This is the left floor of a robot cart's welded chassis (500 a year), beside a battery channel whose wall stands 92 mm from the cart's centre. Positions are (left, forward) of that centre in mm: casters below at (203, ±305), four M6 on 48 x 48 in a 67 mm square plate, the wheel trailing 38 mm from the swivel axis, and 28.6 mm square posts above at (205, ±310), 600 N a corner; a wheel arm's lugs with 18 x 4.76 tabs at 170.4 and 207.6, from 178 to 196 forward; its M8 spring screw at (191.5, 60); 40 mm grommets at (139, 45) and (139, −118). On top go circuit boards at (160, −212) and (163, 200), M3 on 70 x 100 and 56 x 120, a speaker at (163, 100), two M4 52 apart across the cart, and a cage at (163, 148), four M4 on 90 x 130. At 222 left, the side must be closed to 53 mm above the floor's underside, and a bracket needs two M4 there, 60 mm up, at 125 and 240 forward.

Floor and side closure come from one sheet of 3.04 mm mild steel with one bend, so no seam runs along the edge. Laser cutting places all the holes in one set-up.

The floor is 676 mm long. At both ends it keeps its full width, out to 237 mm, as pads for the casters. Each post stands almost over its caster, 2 and 5 mm off centre, but the wheel trails 38 mm from the swivel axis. With the wheel turned toward the cart's middle, the 600 N acts 29 mm outside the post's face and bends the pad with 17 N m. Over the 67 mm width of the caster's plate, the 3.04 mm sheet alone then bears about 170 N/mm², below the 235 at which mild steel S235 yields. Between the pads, notches that reach in to 212 mm free a 524 mm long wall, which folds up with its outer face at 222 mm. The wall reaches 70 mm above the floor's underside, enough for the gap and for the bracket's screws at 60 mm.

Casters, cage, speaker and bracket get holes for clinch nuts, and the boards get holes for pressed standoffs, so nobody has to hold a loose nut. The lug slots have 0.2 mm of play on the tabs.

The part in build123d (millimetres):

```python
"""Left wing: the floor and its side wall.

The origin lies on the ground under the cart's centre. X points right, so that left is -X; Y points forward. The floor's underside is at Z = 160.
"""

from build123d import *

SIDES = (1, -1)
Z = Vector(0, 0, 1)
T_THIN = 1.21
T_LIGHT = 1.9
T_MID = 2.28
T_HEAVY = 3.04
T_PLATE = 4.76
BEND_R = {T_THIN: 1.3, T_LIGHT: 2, T_MID: 2.5, T_HEAVY: 3.2}
CLEAR = {3: 3.4, 4: 4.5, 5: 5.5, 6: 6.6, 8: 9, 10: 11}
CLINCH = {3: 4.2, 4: 5.4, 5: 6.4, 6: 8.7}
TUNNEL_X = 92
WING_Z, WING_Y, WING_X = 160, 338, 237
WING_TOP = WING_Z + T_HEAVY
WALL_X, WALL_Y, WALL_TOP = 222, 262, 230
GROMMET_HOLE = 40
AXLE_Y = -37
CASTER_X = 203
CASTER_Y = 305
CASTER_HOLES = 48
MOTOR_X = 139
ARM_X = 174
ARM_W = 30
ARM_LENGTH = 215
PIVOT_Y = AXLE_Y + ARM_LENGTH
LUG_GAP = 1.2
LUG_TAB = 18
LUG_XS = ARM_X - LUG_GAP - T_PLATE / 2, ARM_X + ARM_W + LUG_GAP + T_PLATE / 2
SPRING_ARM = 118
SPRING_OUT = 17.5
MOTOR_LEAD_Y, BRAKE_LEAD_Y, ENCODER_LEAD_Y = 45, -111, -125
WING_GROMMETS = [(MOTOR_X, MOTOR_LEAD_Y), (MOTOR_X, (BRAKE_LEAD_Y + ENCODER_LEAD_Y) / 2)]
PLC = (162, -214), (90, 100, 90), [(0, -57), (0, 57)]
ROUTER = (163, 170), (90, 115, 28), [(0, -65), (0, 65)]
CONTACTORS = [((165, y), (60, 40, 68), [(-37, 0), (37, 0)]) for y in (-56, -8)]
SPEAKER = (-163, 100), (40, 40, 20), [(-26, 0), (26, 0)]
POWER_BOARD = (-160, -212), (80, 110, 1.6), [(s * 35, t * 50) for s in SIDES for t in SIDES]
LIGHT_BOARD = (-163, 200), (66, 130, 1.6), [(s * 28, t * 60) for s in SIDES for t in SIDES]
CAGE = (-163, 148), (76, 146, 52), [(s * 45, t * 65) for s in SIDES for t in SIDES]
STANDOFF_D = 4.2
SOCKET_SCREW_Z = 220
SOCKET_BRACKET_SCREWS = (125, 240)


def folded(points, t):
    """Section of a sheet of gauge t whose middle runs through the points, with a bend at each corner."""
    with BuildLine() as middle:
        FilletPolyline(*points, radius=BEND_R[t] + t / 2)
    start, ahead = Vector(points[0]), (Vector(points[1]) - Vector(points[0])).normalized()
    across = Z.cross(ahead) * (t / 2)
    strips = Shell.sweep(Edge.make_line(start - across, start + across), middle.wire())
    with BuildSketch() as section:
        add(strips.faces())
    return section.sketch


def outline(points, radius=0):
    """A closed outline with rounded corners."""
    with BuildSketch() as shape:
        with BuildLine():
            Polyline(*points, close=True)
        make_face()
        if radius:
            fillet(shape.vertices(), radius)
    return shape.sketch


def slab(plane, sketch, start, end, mode=Mode.ADD):
    """Extrudes a sketch between two offsets of a plane."""
    extrude(plane.offset(start) * sketch, end - start, dir=plane.z_dir, mode=mode)


def discs(spots, d):
    with BuildSketch() as circles:
        with Locations(*spots):
            Circle(d / 2)
    return circles.sketch


def pane(x, y, w, h, radius=0):
    return outline([(x - w / 2, y - h / 2), (x + w / 2, y - h / 2), (x + w / 2, y + h / 2), (x - w / 2, y + h / 2)], radius)


def drill(plane, spots, d, start, end):
    slab(plane, discs(spots, d), start, end, Mode.SUBTRACT)


def screws_of(unit):
    (x, y), _, spots = unit
    return [(x + u, y + v) for u, v in spots]


def caster_screws(side):
    return [(side * CASTER_X + u * CASTER_HOLES / 2, t * CASTER_Y + v * CASTER_HOLES / 2) for t in SIDES for u in SIDES for v in SIDES]


WING_NUTS = {side: [spot for unit in units for spot in screws_of(unit)] for side, units in ((1, [PLC, ROUTER, *CONTACTORS]), (-1, [SPEAKER, CAGE]))}
side = -1
boards = [POWER_BOARD, LIGHT_BOARD]

z, relief = WING_Z + T_HEAVY / 2, WALL_X - 10
wall = [(side * TUNNEL_X, z), (side * (WALL_X - T_HEAVY / 2), z), (side * (WALL_X - T_HEAVY / 2), WALL_TOP)]
with BuildPart() as part:
    slab(Plane.XY, pane(side * (TUNNEL_X + WING_X) / 2, 0, WING_X - TUNNEL_X, 2 * WING_Y, 6), WING_Z, WING_TOP)
    slab(Plane.XY, pane(side * (relief + 30), 0, 60, 2 * WALL_Y + 12, 2.5), WING_Z, WING_TOP, Mode.SUBTRACT)
    slab(Plane.XZ, folded(wall, T_HEAVY), -WALL_Y, WALL_Y)
    drill(Plane.XY, caster_screws(side), CLINCH[6], WING_Z, WING_TOP)
    drill(Plane.XY, [(side * x, y) for x, y in WING_GROMMETS], GROMMET_HOLE, WING_Z, WING_TOP)
    drill(Plane.XY, [(side * (ARM_X + SPRING_OUT), PIVOT_Y - SPRING_ARM)], CLEAR[8], WING_Z, WING_TOP)
    for x in LUG_XS:
        slab(Plane.XY, pane(side * x, PIVOT_Y + LUG_TAB / 2, T_PLATE + 0.2, LUG_TAB + 0.2), WING_Z, WING_TOP, Mode.SUBTRACT)
    drill(Plane.XY, WING_NUTS[side], CLINCH[4], WING_Z, WING_TOP)
    if boards:
        drill(Plane.XY, [spot for board in boards for spot in screws_of(board)], STANDOFF_D, WING_Z, WING_TOP)
        drill(Plane.YZ, [(y, SOCKET_SCREW_Z) for y in SOCKET_BRACKET_SCREWS], CLINCH[4], -WALL_X, WALL_X)

result = part.part
```
